- 400 a year.
- Takes the two M3 x 10 bolts that hold one end of a hobby servo to a 3 mm acrylic plate. It sits on the far side, where a spanner hardly reaches.
- Datum: the line through the two bolt axes, which are 10 mm apart.
- The servo's case passes through the acrylic; its end face is 3.8 mm from the datum.
- The window's edge is 3.5 mm from the datum. Each bolt's slot, 3.4 mm wide, is open to that window. At one end of the servo the acrylic between the slots is also cut back by 3 mm.
- Under each bolt head lie a 0.5 mm washer, the 2.5 mm servo lug and the acrylic.
- Each bolt is tightened to 0.15 N m, about 250 N of pull. Keep the acrylic below 10 MPa.

Loose nuts fail on the acrylic. An M3 nut over an open slot bears on only about 12 mm², and 250 N there is some 20 MPa. One plate for both bolts spreads the pull, and the bolts stop it from turning, so no spanner is needed.

It is 20 x 8 x 3 mm. After the slots and the cut-back, at least 105 mm² of acrylic still bears, so two bolts give 500 / 105 = 4.8 MPa.

The holes lie 3.5 mm from one long edge. That edge is then flush with the window and clears the servo's case by 0.3 mm; the other side, 4.5 mm wide, adds bearing area.

Mild steel 3 mm thick gives one diameter of M3 thread, enough for 250 N. The bolt stack is 9 mm, so an M3 x 10 fills the thread. The plate is sawn from bright flat bar, drilled and tapped in a jig, and zinc plated.

The part in build123d (millimetres):

```python
"""Nut plate. Tapped M3 for both bolts of a servo lug: it needs no spanner, and spreads their pull over the acrylic."""

from build123d import *

LUG_HOLES = (10, 48)
NUT_PLATE = (20, 8, 3)
NUT_PLATE_EDGE = 3.5
NUT_PLATE_HOLES = [(side * LUG_HOLES[0] / 2, 0) for side in (-1, 1)]

with BuildPart() as plate:
    with BuildSketch():
        with Locations((0, -NUT_PLATE_EDGE)):
            Rectangle(*NUT_PLATE[:2], align=(Align.CENTER, Align.MIN))
        with Locations(*NUT_PLATE_HOLES):
            Circle(1.5, mode=Mode.SUBTRACT)
    extrude(amount=NUT_PLATE[2])

result = plate.part
```
